- Keeps a felt dust seal in the end of a plastic collar, where a tilting shaft leaves the case of a camera head.
- Datum: the collar's end face, 23.5 mm across.
- Felt ring: 11.6 × 15.4 × 2.5 mm, flush in its recess.
- Through the middle turns a sleeve 12.7 mm across, which may run slightly off centre.
- Pilot holes for three 2.2 mm tapping screws, on a 9.5 mm radius, 120° apart. Heads are 1.8 mm high.
- A swinging arm passes 4.0 mm from the face and can float 0.45 mm toward it.
- Load: only the felt's push. Outdoors, dry.
- 20,000 a year.

Room along the shaft decides the thickness. Of the 4.0 mm to the arm, the screw heads take 1.8 mm. Sheet of 1.21 mm leaves 1.0 mm, about twice the arm's float. A moulded plastic ring as stiff would have to be over four times as thick.

A flat steel washer, pierced and blanked in one progressive die, suits the quantity and needs no second operation except blackening. DC01 stamps cleanly, and indoors or in dry weather the finish is enough.

The 13.8 mm bore covers the felt's rim by 0.8 mm all round and clears the sleeve by 0.55 mm. The 24 mm outside covers the collar's end. Holes of 2.4 mm leave 1.3 mm of metal to the rim and 1.4 mm to the bore, both more than the sheet's thickness, so the punch doesn't bulge the edges.

The model, in OpenSCAD:

```openscad
// Seal retainer.

$fn = 96;

retainer_d = 24;
retainer_bore = 13.8;
retainer_hole = 2.4;
retainer_t = 1.21;
retainer_screw_r = 9.5;

linear_extrude(retainer_t)
    difference() {
        circle(d = retainer_d);
        circle(d = retainer_bore);
        for (k = [0:2])
            rotate(90 + 120 * k)
                translate([retainer_screw_r, 0])
                    circle(d = retainer_hole);
    }
```
